- Carries two urethane pads that end the shoulder's travel on a robot arm, one for each direction.
- Datum: shoulder axis x=y=0, y along the block's middle, z=0 on its seat.
- Seat: M10 threads at (0,90) and (0,109).
- Pads: 12×12 mm, 17 mm thick, glued on, centred on R86.5 with their outer sides at z=17. Their free faces must lie in radial planes 18.5° to each side of y.
- The arm's hub turns inside R77.5, and the arm sweeps over at z=19.
- Load: 3.9 kN on one pad at the motor's peak; about 13 kN in a run-in.
- Oil mist and splash.
- 300 a year.

The pads must be met square on, so the block's two ends run parallel to the radial stop planes, 17 mm behind them. That makes a wedge which is only 17 mm wide at its inner end, R79, where it clears the hub by 1.5 mm.

Both screws stand on the middle line. Their heads sink into 10.5 mm counterbores, because the block may be only 17 mm high to pass 2 mm under the arm. Beside the inner counterbore just 3.1 mm of metal is left, right where the blow arrives; hence C45 steel and not aluminium. In a run-in the line of the blow passes about 1 mm from the inner M10 screw, which takes nearly all of it if the seat slips: 12 kN over 58 mm², about 205 MPa in shear. The block is milled from both sides, tumbled to break its edges, and blackened against rust.

The part in FreeCAD (millimetres):

```python
"""J2 stop block; J2 is the arm's shoulder axis."""

import math
import FreeCAD as App
import Part
from FreeCAD import Vector

CLEAR = {3: 3.4, 4: 4.5, 5: 5.5, 6: 6.6, 8: 9, 10: 11}


def about_y(half):
    return [*half, *[(-x, *rest) for x, *rest in half[::-1]]]


J2_RANGE, OVERRUN, LUG_ANGLE = (-100, 135), 3, 41       # degrees: the arm's range from upright; how far past it the arm meets a pad; how far the hub's two stop faces stand to each side of the arm's line
PAD = (12, 12, 17)
BLOCK_T = 17
BLOCK_R = (79, 98, 120)
PAD_ANGLE = 180 - LUG_ANGLE - OVERRUN - (J2_RANGE[1] - J2_RANGE[0]) / 2
BLOCK_SCREWS = [(0, 90), (0, 109)]
BLOCK_SPOTS = [Part.makeCylinder(17 / 2, 10.5, Vector(x, y, BLOCK_T - 10.5)) for x, y in BLOCK_SCREWS]
BLOCK_CLEAR = [Part.makeCylinder(CLEAR[10] / 2, BLOCK_T, Vector(x, y, 0)) for x, y in BLOCK_SCREWS]


def block_plan():
    """Its two ends lie a pad's thickness behind the radial planes in which the arm stops."""
    half = [(y * math.tan(math.radians(PAD_ANGLE)) - PAD[2] / math.cos(math.radians(PAD_ANGLE)), y, 1) for y in BLOCK_R[:2]] + [(10, BLOCK_R[2], 4)]
    return about_y(half)


corners = block_plan()
points = [Vector(x, y, 0) for x, y, r in corners]
block = Part.Face(Part.makePolygon(points + points[:1])).extrude(Vector(0, 0, BLOCK_T))
for radius in (1, 4):
    middles = [Vector(x, y, BLOCK_T / 2) for x, y, r in corners if r == radius]
    edges = [e for e in block.Edges if any(e.CenterOfMass.distanceToPoint(m) < 0.001 for m in middles)]
    block = block.makeFillet(radius, edges)

for tool in BLOCK_SPOTS + BLOCK_CLEAR:
    block = block.cut(tool)

result = block
Part.show(result)
```
